- This finger carries one edge pad for the upper of two wafers, 10 mm apart, on a sideways-moving carrier.
- Datum: wafer axis; x outward, y to the front, z = 0 on the spacer that it stands on.
- Pad: 21 x 8 x 2.5 mm, underside at z = 3, middle 14.5° from x, face at radius 149.75. Its two M2 screws lie 4.5 mm behind the face, 6 mm apart.
- Carrier below the spacer: M2.5 threads at (159.5, 32) and (159.5, 42); 2.5 mm dowel holes at (160, 26) and (160, 37).
- Room: the carrier's root block ends at y = 22. Wafers pass above z = 5.5 and below z = 0. A wall stands at x = 170, and the carrier moves 2 mm towards it.
- Load: 11 N on the pad, outward.
- The finger comes off when the lower pad is changed and must return to the same place.
- Cleanroom; charge drains from pad to spacer.
- Yearly need: 300.

Wafers pass over and under the finger, so it is a flat plate 5.5 mm thick: 3 mm below the pad and a 2.5 mm deep seat that brings the pad's top flush. The 3 mm also holds the pad's M2 threads.

It is milled from aluminium 6061-T6 and anodised. Threads, fits and contact faces stay bare, because the oxide would block the charge.

The tip ends at radius 151.5, 1.75 mm behind the pad's face, so a wafer meets the pad and never the metal.

Two dowels sit tight in reamed holes in the finger and reach through the spacer into the carrier. They bring the finger back to its place after a pad change, which screws in clearance holes wouldn't do.

The M2.5 heads lie in counterbores 3.5 mm deep. That puts them 1 mm below the top, out of the wafers' way, and leaves 2 mm of metal under them.

The root starts at y = 22.5, 0.5 mm clear of the carrier's block.

CAD program (build123d, mm):

```python
"""Narrow front finger."""

from math import cos, radians, sin
from build123d import *

HANG = (Align.CENTER, Align.CENTER, Align.MAX)
BOTH = (1, -1)
CLEAR = {2: 2.4, 2.5: 2.9, 3: 3.4, 4: 4.5, 5: 5.5}
COUNTERBORE = {2.5: 5, 3: 6, 4: 8}
DOWEL_FIT = 0.02  # dowels are tight on one side and free on the other
LEAD_IN = 0.3
POCKET_R = 149.75
LEVEL_PITCH = 10
PAD_L = 21
PAD_W = 8
PAD_T = 2.5
PAD_SCREW_R, PAD_SCREW_PITCH = 4.5, 6  # M2 at 0.1 N m, well under what strips the thread
SPACER_T = 4.5
FINGER_T = LEVEL_PITCH - SPACER_T
TIP_R, TIP_OUT, TIP_IN, TIP_CORNER, BACK_CORNER, NECK_R = 151.5, 9, -7.5, 1, 3, 2.5
ROOT_PLAY = 0.5
FINGER_SUNK = 3.5
FINGER_DOWEL_D = 2.5
FINGER_DOWEL_TIGHT = FINGER_DOWEL_D - DOWEL_FIT
NARROW = dict(angle=14.5, back=163.5, root=22, neck=152, heel=(154, 23), finger_heel=154, seat=(158.2, -12.5), spacer=(152, 46), screws=[(159.5, 32), (159.5, 42)], dowels=[(160, 26), (160, 37)])


def drill(places, diameter, depth):
    with Locations(*places):
        Cylinder(diameter / 2, depth, align=HANG, mode=Mode.SUBTRACT)


def ream(places, diameter, depth):
    """A fitting hole with a lead-in."""
    drill(places, diameter, depth)
    with Locations(*places):
        Cone(diameter / 2, diameter / 2 + LEAD_IN, LEAD_IN, align=HANG, mode=Mode.SUBTRACT)


def sunk(size):
    """The depth of a cap screw's counterbore."""
    return size + 0.4


def counterbore(places, size, depth, head=None):
    drill(places, CLEAR[size], depth)
    drill(places, COUNTERBORE[size], head or sunk(size))


def corners(sketch, *points):
    return [sketch.vertices().sort_by_distance((*point, 0))[0] for point in points]


def on_pad(hand, radial, along):
    """A point in plan, from its place across and along the pad."""
    a = radians(hand["angle"])
    return radial * cos(a) - along * sin(a), radial * sin(a) + along * cos(a)


def pad_screws(hand):
    return [on_pad(hand, POCKET_R + PAD_SCREW_R, k * PAD_SCREW_PITCH / 2) for k in BOTH]


def tip_outline(hand):
    """From the neck round the tip to the back edge."""
    inner, outer = on_pad(hand, TIP_R, TIP_IN), on_pad(hand, TIP_R, TIP_OUT)
    return [(hand["neck"], inner[1]), inner, outer, (hand["back"] - BACK_CORNER, outer[1]), (hand["back"], outer[1] - BACK_CORNER)]


def pad_seat(hand, top):
    back, inner = hand["seat"]
    with BuildSketch(Plane.XY.offset(top)) as seat:
        Polygon(*[on_pad(hand, r, t) for r, t in ((back, inner), (back, PAD_L), (TIP_R - PAD_W, PAD_L), (TIP_R - PAD_W, inner))], align=None)
        fillet(corners(seat, on_pad(hand, back, inner)), NECK_R)
    extrude(seat.sketch, -PAD_T, mode=Mode.SUBTRACT)
    drill([(x, y, top) for x, y in pad_screws(hand)], 2, top)  # M2


hand = NARROW
mirrored = False

tip, root = tip_outline(hand), hand["root"] + ROOT_PLAY
with BuildPart() as part:
    with BuildSketch() as plan:
        Polygon((hand["finger_heel"], root), *tip, (hand["back"], root), align=None)
        fillet(corners(plan, tip[0]), NECK_R)
        fillet(corners(plan, *tip[1:3]), TIP_CORNER)
    extrude(amount=FINGER_T)
    pad_seat(hand, FINGER_T)
    counterbore([(x, y, FINGER_T) for x, y in hand["screws"]], 2.5, FINGER_T, FINGER_SUNK)
    ream([(x, y, FINGER_T) for x, y in hand["dowels"]], FINGER_DOWEL_TIGHT, FINGER_T)
    if mirrored:
        mirror(about=Plane.XZ, mode=Mode.REPLACE)

result = part.part
```
